A spraying drone's arms fold alongside its frame for the road. This part holds one folded arm there.

- Arm: a 50 mm carbon tube. It swings in horizontally from outside, about a hinge 202 mm away along the frame.
- Frame: a vertical beam face. The folded tube's axis lies 74.4 mm outside it and runs 3.5° off parallel to the cradle's lengthwise axis.
- Fixing points: two 4.5 mm holes in the beam, 22 mm apart vertically, their middle 53.7 mm below the tube's axis. Screw heads are inside the beam. On the rear arms everything is upside down.
- Holds against 11 N m about the hinge (half a g sideways); lets go by a hand pull at the arm's end, 646 mm from the hinge.
- Must not scratch the tube. Outdoors, spray and dust.
- 2,000 a year.

The cradle must give way and spring back each time, without marking carbon. Acetal does that, and because the shape is a flat profile it can be laser cut from 12 mm plate with no mould.

The tube lies in a seat with 0.15 mm of room above and below, lengthened slightly because it crosses the plate at 3.5°. The mouth faces outward. Its upper jaw, about 9.4 mm thick, reaches round the back of the tube, so a long curve bends instead of a short root. A lip at its end overlaps the tube by 5 mm, with a sloping lead-in.

I estimate release at 17 N m, to be tested. That is above the 11 N m of the road, and 17 / 0.646 = 26 N at the arm's end, an easy pull.

The foot drops to the beam and has two M4 threads 12 mm deep, tapped into the plate's edge. The profile works either way up, so one piece serves front and rear arms.

CAD program (build123d, mm):

```python
"""Arm cradle. Stands off a side beam; the folded arm snaps in behind the lip of its long jaw. It lets go at about 17 N m, where 0.5 g across gives 11.
x runs outward from the aircraft's middle, so the beam's face is at x = 190; the tube's axis is at z = 0. Drawn the way up it has on the front arms."""

import math
from build123d import *

FRAME_PITCH = 6.4  # both bulkheads lean forward, so that the folded arms pass one above the other
FRONT_AT, REAR_AT = (0, -295, 538), (0, 280, 417)
HINGE = (232, -17)
HINGE_OFFSET = 20  # from the tube's axis to the hinge
ARM_SWEEP = 38.5
ARM_FOLD = 125
SIDE_W = 25
SIDE_X = 165
LUG_MID = 54
CRADLE_Y = 185
CRADLE_T = 12
CRADLE_PITCH = 22
CRADLE_JAW = 9.5
CRADLE_LIP = 5
TUBE_D = 50
X = Vector(1, 0, 0)
CUT = Mode.SUBTRACT
PITCH = {3: 0.5, 4: 0.7, 5: 0.8, 6: 1, 8: 1.25, 10: 1.5}


def point(frame, x=0, y=0, z=0):
    return (frame * Pos(x, y, z)).position


def way(frame, x=0, y=0, z=0):
    return (point(frame, x, y, z) - frame.position).normalized()


FRONT = Pos(FRONT_AT) * Rot(FRAME_PITCH, 0, 0)
REAR = Pos(REAR_AT) * Rot(FRAME_PITCH, 0, 0) * Rot(0, 0, 180)
SIDE_RUN = point(REAR, 0, LUG_MID) - point(FRONT, 0, LUG_MID)
SIDE_SLOPE = math.degrees(math.atan2(SIDE_RUN.Z, SIDE_RUN.Y))
SIDE_MITRE = FRAME_PITCH - SIDE_SLOPE
CRADLE_DROP = (CRADLE_Y - LUG_MID) * math.tan(math.radians(SIDE_MITRE))


def outline(corners):
    """A face from corners (x, y) or (x, y, radius)."""
    with BuildSketch() as sketch:
        with BuildLine():
            Polyline(*[c[:2] for c in corners], close=True)
        make_face()
        for x, y, radius in (c for c in corners if len(c) > 2):
            fillet(sketch.vertices().sort_by_distance((x, y, 0))[0], radius)
    return sketch.sketch.face()


def turned(corners):
    """A solid of revolution about z from corners (r, z) or (r, z, radius)."""
    return Solid.revolve(Plane.XZ * outline(corners), 360, Axis.Z)


def facing(at, z):
    """A place whose z points along the given way."""
    return Plane(at, z_dir=z).location


def hole(at, along, d, depth, **more):
    """A drilled hole, depth to its full diameter. More: flat (no point), countersink, ream, tap and tap_depth."""
    return dict(at=tuple(at), along=tuple(along), d=d, depth=depth, **more)


def tapped(at, along, m, length, depth=None):
    return hole(at, along, round(m - PITCH[m] + 0.01, 1), depth or length + 3 * PITCH[m], tap=m, tap_depth=length)


def drills(holes):
    """What the drills and taps take out."""
    cutters = []
    for h in holes:
        r, thread, depth = h["d"] / 2, h.get("tap_depth", 0), h["depth"]
        mouth = [(h["tap"] / 2, 0), (h["tap"] / 2, thread)] + [(r, thread)] * (thread < depth) if thread else [(r, 0)]
        if "countersink" in h:
            mouth = [(h["countersink"] / 2, 0), (r, h["countersink"] / 2 - r)]
        cutters.append(facing(h["at"], h["along"]) * turned([(0, 0), *mouth, (r, depth), (0, depth + (0 if h.get("flat") else 0.6 * r))]))
    return cutters


CRADLE_HOLES = [tapped((SIDE_X + SIDE_W, 0, z * CRADLE_PITCH / 2 - CRADLE_DROP), X, 4, 12) for z in (1, -1)]


def folded_tube(y):
    """How far out the folded arm's axis lies, at y from the cradle's middle."""
    folded = Pos(*HINGE) * Rot(0, 0, ARM_FOLD - ARM_SWEEP) * Pos(0, -HINGE_OFFSET)
    return folded.position.X + (CRADLE_Y + y - folded.position.Y) * way(folded, 1).X / way(folded, 1).Y


x, far, foot, z = folded_tube(-CRADLE_T / 2), folded_tube(CRADLE_T / 2), SIDE_X + SIDE_W, -CRADLE_DROP
r, back, lip = TUBE_D / 2 + 0.15, TUBE_D / 2 + CRADLE_JAW, TUBE_D / 2 - CRADLE_LIP
with BuildPart() as cradle:
    with BuildSketch(Plane.XZ):
        add(outline([(foot, z - 17), (foot + 22, z - 17, 10), (x - 8, -33, 10), (x + 30, -32, 1), (x + 30, back, 3), (x - back, back, 32), (x - back, -14, 12),
                     (foot + 18, z + 17, 10), (foot, z + 17)]))
        with Locations(((x + far) / 2 + 0.1, 0)):
            SlotCenterToCenter(far - x, 2 * r, mode=CUT)
        add(outline([(far, 0.05 - r), (x + 31, -r - 1.5), (x + 31, lip + 6), (x + 18, lip, 2), (far, lip)]), mode=CUT)
    extrude(amount=CRADLE_T / 2, both=True)
    add(drills(CRADLE_HOLES), mode=CUT)

result = cradle.part
```
